This part carries the pump and its electrics in the plastic base of a bench unit. Positions are (right, back) from the middle, in mm.

- **Base:** M4 screws rise through bosses at (±136, ±73). Two ribs, 54 left and right, support from front to back. Below, 5 mm is free, out of reach after fitting. Screw posts leave 300 x 165.
- **Pump:** four rubber isolators with M6 sockets at (±40, -35) and (±40, 65).
- **Cooling fan:** draws up through a 76 mm duct at (-96, -28); M4 screws at (-131.8, 7.8) and (-60.3, -63.8).
- **Capacitor:** M4 at (-37, -67).
- **Terminal block:** M3 at (70, -66) and (70, -54).
- **Earth:** M4 stud at (112, 72), bonded to this part.

Take the unit's 12 kg four times: 471 N, or 118 N an isolator. Dry, indoors. 1,500 a year.

Everything stands at one level, so a flat sheet is enough: 288 x 164 mm and 2 mm thick, with 8 mm corners. It is laser cut, which places all the holes in one setting and needs no die.

I use galvanised steel, because the plate has to be earthed and plastic couldn't be.

The isolators stand 14 mm inside the base's ribs. The two on each side bend the sheet there with 2 x 118 x 14 = 3,300 N·mm. Beside the holes at least 147 mm of width remains, and the stress is about 34 MPa.

Nobody can hold a nut under the fitted plate. Nuts and earth stud are therefore pressed in. Those for fan, capacitor and terminal block hang below, within the 5 mm. The four for the base stand on top, so that the plate lies flat on its bosses.

The fan's opening is 76 mm, as wide as the duct.

The model, in OpenSCAD:

```openscad
// Pump plate.

$fn = 96;

eps = 0.01;

FEET = [for (x = [-136, 136], y = [-73, 73]) [x, y]];
CASE_FAN_AT = [-96, -28];
CASE_FAN_PITCH = 71.5;
DUCT_D = 76;
CASE_FAN_SCREWS = [for (s = [-1, 1]) CASE_FAN_AT + s * CASE_FAN_PITCH / 2 * [1, -1]];
SHEET = 2;
CLINCH_HOLE = [[3, 4.2], [4, 5.4], [6, 8.7]];  // thread, hole diameter
PLATE = [288, 164, 8];  // width, height, corner radius
BLOCK_AT = [70, -60];
BLOCK_PITCH = 12;
CAPACITOR_AT = [-37, -67];
EARTH_AT = [112, 72];
BLOCK_HOLES = [for (s = [-1, 1]) BLOCK_AT + [0, s * BLOCK_PITCH / 2]];
PUMP_Y = 15;
ISOLATORS = [for (x = [-40, 40], y = [-50, 50]) [x, PUMP_Y + y]];


module oblong(w, h, r) {
    offset(r = r) offset(delta = -r) square([w, h], center = true);
}

module holes(points, d) {
    for (at = points)
        translate([at[0], at[1], -eps]) cylinder(d = d, h = SHEET + 2 * eps);
}


difference() {
    linear_extrude(SHEET) oblong(PLATE[0], PLATE[1], PLATE[2]);

    holes(concat(FEET, [CAPACITOR_AT], CASE_FAN_SCREWS), lookup(4, CLINCH_HOLE));
    holes(ISOLATORS, 6.6);
    holes(BLOCK_HOLES, lookup(3, CLINCH_HOLE));
    holes([EARTH_AT], 4);
    holes([CASE_FAN_AT], DUCT_D);
}
```
